Design the sheet for the core of a servo motor's rotor, 84 mm long in two equal packs. The core sits on a shaft whose knurled seat measures 45.08 mm, and passes on 71.6 Nm at peak. Each pack carries eight magnets on its outside, 37 mm wide with flat, parallel sides and backs ground to a 51 mm radius; each pole sends 2.1 mWb through the core. The rear pack's magnets must stand 7.5° round from the front pack's, and both packs should use one sheet. Magnets are glued on by hand and need spacing. The rotor runs at up to 3000 rpm and about 100 °C. Sheets needed: 1.68 million a year.

The magnets' backs give the 102 mm outside, and the shaft the 45 mm bore, which the knurl overlaps by 0.08 mm. Both are cut in one stroke from 0.5 mm M400-50A with bonding varnish, so the magnets run true to the shaft.

Neighbouring magnets leave about 2.2 mm between them at the core. Eight pips, 1.6 mm wide and 0.9 mm high, stand in those gaps and space the magnets without a jig, with 0.3 mm free on each side.

Two 6 mm holes on a 72 mm circle take stacking rods. They lie 3.75° off a magnet's centre line. Turn a pack over and its holes move to the other side; line them up on the same rods and its magnets stand 7.5° round. One die therefore makes both packs.

Outside the holes 12 mm of iron is left. Half a pole's flux, 1.05 mWb, gives about 1.1 T there, well short of saturation.

CAD program (OpenSCAD, mm):

```openscad
// Rotor lamination.

$fn = 360;

SHEET = 0.5;
POLES = 8;
SKEW = 7.5;
CORE_D = 102;
CORE_BORE = 45;
PIP = [1.6, 0.9];
STACKING_PCD = 72;
STACKING_HOLE = 6;

module lamination() {
    linear_extrude(SHEET)
        difference() {
            union() {
                circle(d = CORE_D);
                // pips space the magnets
                for (i = [0 : POLES - 1])
                    rotate(180 / POLES + i * 360 / POLES)
                        translate([CORE_D / 2, 0])
                            square([2 * PIP[1], PIP[0]], center = true);
            }
            circle(d = CORE_BORE);
            // two rods line up the sheets, and then both packs: the rear pack is turned over, which gives the skew
            for (i = [0 : 1])
                rotate(SKEW / 2 + i * 180)
                    translate([STACKING_PCD / 2, 0])
                        circle(d = STACKING_HOLE);
        }
}

lamination();
```
